A soft polyurethane suction cup snaps over a beaded metal spigot. Under load its neck wants to spread and slip off. This part goes round the neck and stops that.

Heights are measured up from the recess's lower shoulder.

- The recess is 2 mm high, with a waist of Ø12.7.
- The lower shoulder and the collar above are both Ø14.5; nothing may stand out past them.
- The gripping land inside the neck lies from 0.5 to 1.5 mm. The land's bore is Ø5.5 and the spigot's shank there is Ø6.2, so the spigot swells the neck outwards when it enters.
- The part is pushed on from above, over the 2 mm high collar, which is squeezed and wetted with alcohol. The collar's top edge has a 0.3 mm radius.
- The joint must hold a 44 N pull, at up to 50 °C.
- Quantity: 50,000 a year.

The job is to be far stiffer than the neck, yet stand being forced over a collar 1.7 mm larger than its own bore. PA6 is stiff and tough, and a brief wetting with alcohol does not harm it. A plain ring suits injection moulding, with no machining.

The bore is 12.8 mm. That leaves 0.1 mm on the empty waist, which the spigot takes up as it swells the neck. The ring is 2 mm high to fill the recess and cover the whole land. At 14 mm outside, its wall is 0.6 mm and it sits 0.25 mm inside the shoulders.

The lower end of the bore opens by 0.3 mm a side at 30 degrees from the axis, to gather the collar as the ring is pushed down. The other edges have 0.1 mm radii, so they do not cut the polyurethane.

The part in OpenSCAD (millimetres):

```openscad
// Ring.

$fn = 192;

RING_D = 14;
RING_BORE_D = 12.8;
RING_H = 2;
RING_EDGE_R = 0.1;
RING_LEAD_IN = 0.3;  // a side, at the bore's lower end
RING_LEAD_ANGLE = 30;

EDGE_STEPS = 12;  // segments in each rounded edge

// The quarter round about that radius and height, counterclockwise from angle start.
function corner(r, z, start) = [
    for (i = [0:EDGE_STEPS])
        let (a = start + 90 * i / EDGE_STEPS)
        [r + RING_EDGE_R * cos(a), z + RING_EDGE_R * sin(a)]
];

out = RING_D / 2;
bore = RING_BORE_D / 2;

module section() {
    polygon(concat(
        [[bore + RING_LEAD_IN, 0]],
        corner(out - RING_EDGE_R, RING_EDGE_R, -90),
        corner(out - RING_EDGE_R, RING_H - RING_EDGE_R, 0),
        corner(bore + RING_EDGE_R, RING_H - RING_EDGE_R, 90),
        [[bore, RING_LEAD_IN / tan(RING_LEAD_ANGLE)]]
    ));
}

module ring() {
    rotate_extrude() section();
}

ring();
```
